- Holds 50 m of probe cable, 5 mm thick and 1.5 kg, and turns with a gauge read-out on its top. The cable's inner end plugs into the read-out.
- Datum: the upright axis, with z = 0 at the spool's underside.
- Shaft: a 32 mm flange at z 145 with four M3 threads on a 24 mm circle and a 14 mm spigot, 2.5 high. The read-out's bracket sits at z 148.
- A standing post, 30 mm thick, rises inside to z 138. Its foot, 54 mm across up to z 6.5, can steady the spool.
- The cable arrives through a fixed eye at z 129, radius 136.
- Room: radius 102 at the bottom, 118 above.
- Drive torque up to 0.7 N m.
- Splashes.
- 6 a year.

At six a year a hollow reel of this size is best sintered in PA12: one piece, no tools, light and unharmed by water.

The core has radius 50. Between the flanges there are 131 mm, so a coil out to radius 75 has π(75² - 50²) x 131 = 1.29 litres. The cable laid square takes 1.25. The flanges go on to radius 95 below and 105 above, which leaves a margin for untidy winding.

The upper flange is a closed box 14 mm deep, stiff under the read-out. Its lower cheek is smooth with a rounded rim, because the cable's middle arrives only 5 mm below it. The cheek ends at radius 102.5, flush in the rim's wall, as the rim's rounding begins at 103. Carried on to 104, where the rounding has already risen by 0.27 mm, it would leave a sharp step there. Six 8 mm holes let the loose powder out.

The top is 3 mm thick and lies on the shaft's flange, with four screw holes and a 14.3 mm centre hole. The floor's 54.6 mm opening runs 0.3 mm clear of the post's foot, which steadies the lower end. The cable's inner end comes up through a 7 mm hole at radius 66.

The part in FreeCAD (millimetres):

```python
"""Probe spool."""

import math
import FreeCAD as App
import Part
from FreeCAD import Vector

PROBE_SPOOL = (105, 50, 75, 148)
REEL_FOOT = (54, 8)
REEL_HUB_PCD = 24
CLEAR = {2: 2.4, 2.5: 2.9, 2.9: 3.4, 3: 3.4, 3.5: 4, 4: 4.5, 5: 5.5, 6: 6.6}
Z = Vector(0, 0, 1)


def polar(r, angle):
    return r * math.cos(math.radians(angle)), r * math.sin(math.radians(angle))


def circle_of(pcd, n, start=45):
    return [polar(pcd / 2, start + 360 * k / n) for k in range(n)]


def outline(points):
    """A closed face in the XZ plane through corners (r, z); a third number rounds the corner."""
    edges, ends = [], []
    corners = [Vector(p[0], 0, p[1]) for p in points]
    for k, here in enumerate(corners):
        size = points[k][2] if len(points[k]) > 2 else 0
        if not size:
            ends.append((here, here, None))
            continue
        a = (corners[k - 1] - here).normalize()
        b = (corners[(k + 1) % len(corners)] - here).normalize()
        half = a.getAngle(b) / 2
        back = size / math.tan(half)
        crown = here + (a + b).normalize() * (size / math.sin(half) - size)
        ends.append((here + a * back, here + b * back, crown))
    for (first, last, crown), (ahead, _, _) in zip(ends, ends[1:] + ends[:1]):
        if crown is not None:
            edges.append(Part.Arc(first, crown, last).toShape())
        if (ahead - last).Length > 1e-6:
            edges.append(Part.makeLine(last, ahead))
    return Part.Face(Part.Wire(edges))


def spun(points):
    """A half section (r, z), turned about z."""
    return outline(points).revolve(Vector(0, 0, 0), Z, 360)


def discs(d, z0, z1, at=((0, 0),)):
    return [Part.makeCylinder(d / 2, z1 - z0, Vector(x, y, z0)) for x, y in at]


REEL_HUB_SCREWS = circle_of(REEL_HUB_PCD, 4)
PROBE_LEAD = 66
PROBE_LIP = 14


def spool(flange, core, h, foot, lip, holes):
    """Hollow core between two flanges, with a hole in its floor and one in its top."""
    return spun([(holes[0] / 2, 0), (foot, 0), (foot, 3), (core, 3, 1), (core, h - 3, 1), (flange - 3, h - 3), (flange - 3, h - lip), (flange, h - lip, 2), (flange, h, 2.5),
                 (holes[1] / 2, h), (holes[1] / 2, h - 3), (core - 2.5, h - 3, 3), (core - 2.5, 4, 3), (holes[0] / 2, 4)])


flange, core, _, h = PROBE_SPOOL
reel = spool(flange, core, h, 95, PROBE_LIP, (REEL_FOOT[0] + 0.6, 14.3))
cheek = spun([(core - 1, h - PROBE_LIP), (flange - 2.5, h - PROBE_LIP), (flange - 2.5, h - PROBE_LIP + 1.5), (core - 1, h - PROBE_LIP + 1.5)])  # a smooth cheek; it ends in the rim's wall, short of the rounding
reel = reel.fuse(cheek).removeSplitter()

cuts = discs(8, h - PROBE_LIP, h - PROBE_LIP + 1.5, circle_of(2 * core + 14, 6))  # the powder's way out
cuts += discs(CLEAR[3], h - 3, h, REEL_HUB_SCREWS)
cuts += discs(7, h - PROBE_LIP, h, [(PROBE_LEAD, 0)])  # the cable's inner end comes up here
reel = reel.cut(cuts).removeSplitter()

result = reel
Part.show(result)
```
